The elbow motor of a robot sits inside the upper arm and drives a toothed belt. Design what holds it and lets a fitter set the belt's tension. Measure from the motor's shaft; z points up the arm.

- Motor: 60 mm square, pilot 50 mm, four M5 screws on a 70 mm circle at its corners, flange 6.5 mm.
- Arm: a pocket 62 wide and 96 high, corner radius 8, with a window 62 × 66 in its floor. The ledges above and below the window are 10 mm thick. Motor and holder go in and out as one, from the belt's side.
- Belt: runs up, leaning 8° toward +x, its two strands 21 mm either side of its centre line. Centres 200 mm, to be adjustable by at least ±1 mm. Pull up to 400 N.
- The clamping screws must be reachable with the belt on.
- 400 a year.

A flat plate across the window does the job, with the motor hanging through it. I laser-cut it from 5 mm mild steel, because the motor's M5 screws thread straight into it and steel holds well at that depth. It is tumbled and zinc plated.

It measures 60 × 92 mm with 6 mm corners. In the pocket that leaves 2 mm above and below, more than the adjustment needs. The motor's pilot sits in a 50.2 mm hole.

Four slots take M5 screws into the ledges. They run along the arm and give ±1.5 mm, nearly all of it in the belt's direction. Friction holds the setting: even 4 × 4 kN × 0.15 = 2.4 kN is six times the pull.

The slots lie at z ±38.5 and x −24 and +16, off centre on purpose. At the upper pair one screw is outside the belt and the other between its strands, so a key reaches both with the belt in place.

The model, in build123d:

```python
"""J3 (elbow) motor plate, drawn flat. The motor's shaft is at the origin and its flange face at z = 0; x is the brief's, y points down the arm, z toward the belt."""

import math
from typing import NamedTuple
from build123d import *

X = Vector(1, 0, 0)
Y = Vector(0, 1, 0)
ARM_L = 450  # J2 to J3
PITCH = {3: 0.5, 4: 0.7, 5: 0.8, 6: 1, 8: 1.25, 10: 1.5}
CLEAR = {3: 3.4, 4: 4.5, 5: 5.5, 6: 6.6, 8: 9, 10: 11}
WASHER = {4: (4.3, 9, 0.8), 5: (5.3, 10, 1), 6: (6.4, 12, 1.6), 8: (8.4, 16, 1.6)}  # ISO 7089: bore, outside, thickness


def facing(at, way):
    """The plane through a point whose normal is way; its x lies along the link's x where it can."""
    way = Vector(way).normalized()
    side = Y if abs(way.X) > 0.7 else X
    return Plane(Vector(at), side - way * side.dot(way), way)


def circle_of(at, way, pcd, count, start=0):
    turns = [math.radians(start + 360 * k / count) for k in range(count)]
    return [facing(at, way).from_local_coords((pcd / 2 * math.cos(t), pcd / 2 * math.sin(t))) for t in turns]


class Bolts(NamedTuple):
    """A set of screws. The spots lie on the face of the tapped piece, way points to the heads, grip is what they clamp."""
    m: int
    length: float
    grip: float
    way: Vector
    spots: list
    kind: str = "ISO4762"
    washer: float = 0

    @property
    def thread(self):
        return self.length - self.grip - self.washer + 2 * PITCH[self.m]

    @property
    def drilled(self):
        return self.thread + 2 * PITCH[self.m]

    def seen_from(self, place):
        plane = Plane(place)
        return self._replace(way=plane.to_local_coords(plane.origin + self.way), spots=[plane.to_local_coords(Vector(p)) for p in self.spots])


class Motor(NamedTuple):
    """An AC servo with brake and absolute encoder. The flange face is z = 0, the shaft points up."""
    frame: float
    corner: float
    flange: float
    square: float  # to the end of the square part
    round_d: float
    stator: float  # to the end of the stator
    brake: float  # to the end of the brake
    cap_d: float
    length: float
    pilot: float
    pcd: float
    shaft: float
    shaft_l: float
    key: float  # key width; 0: a flat
    flat: float = 0  # its length, where a D bore slides over it


class Belt(NamedTuple):
    pitch: float
    width: float
    driver: int
    driven: int
    centres: float


MOTOR_400 = Motor(60, 80, 6.5, 52, 50, 66, 88, 40, 106, 50, 70, 14, 30, 5)
J3_BELT = Belt(5, 9, 26, 28, 200)
J3_BELT_TURN = 8
J3_MOTOR = Vector(-J3_BELT.centres * math.sin(math.radians(J3_BELT_TURN)), 48, ARM_L - J3_BELT.centres * math.cos(math.radians(J3_BELT_TURN)))
J3_PLATE = (60, 92, 6)
J3_PLATE_T = 5
J3_MOTOR_BOLTS = Bolts(5, 12, MOTOR_400.flange, -Y, circle_of(J3_MOTOR, Y, MOTOR_400.pcd, 4, 45))
J3_PLATE_BOLTS = Bolts(5, 16, J3_PLATE_T, Y, [J3_MOTOR + Vector(x, 0, z) for x in (-24, 16) for z in (-38.5, 38.5)], washer=WASHER[5][2])  # beside the belt


def flat(bolts, plane):
    return [tuple(plane.to_local_coords(p))[:2] for p in bolts.spots]


with BuildPart() as plate:
    with BuildSketch():
        RectangleRounded(*J3_PLATE)
        Circle(MOTOR_400.pilot / 2 + 0.1, mode=Mode.SUBTRACT)
        with Locations(*flat(J3_MOTOR_BOLTS, facing(J3_MOTOR, Y))):
            Circle(J3_MOTOR_BOLTS.m / 2, mode=Mode.SUBTRACT)
        with Locations(*flat(J3_PLATE_BOLTS, facing(J3_MOTOR, Y))):
            SlotCenterToCenter(3, CLEAR[J3_PLATE_BOLTS.m], 90, mode=Mode.SUBTRACT)  # the belt is tightened here
    extrude(amount=J3_PLATE_T)

result = plate.part
```
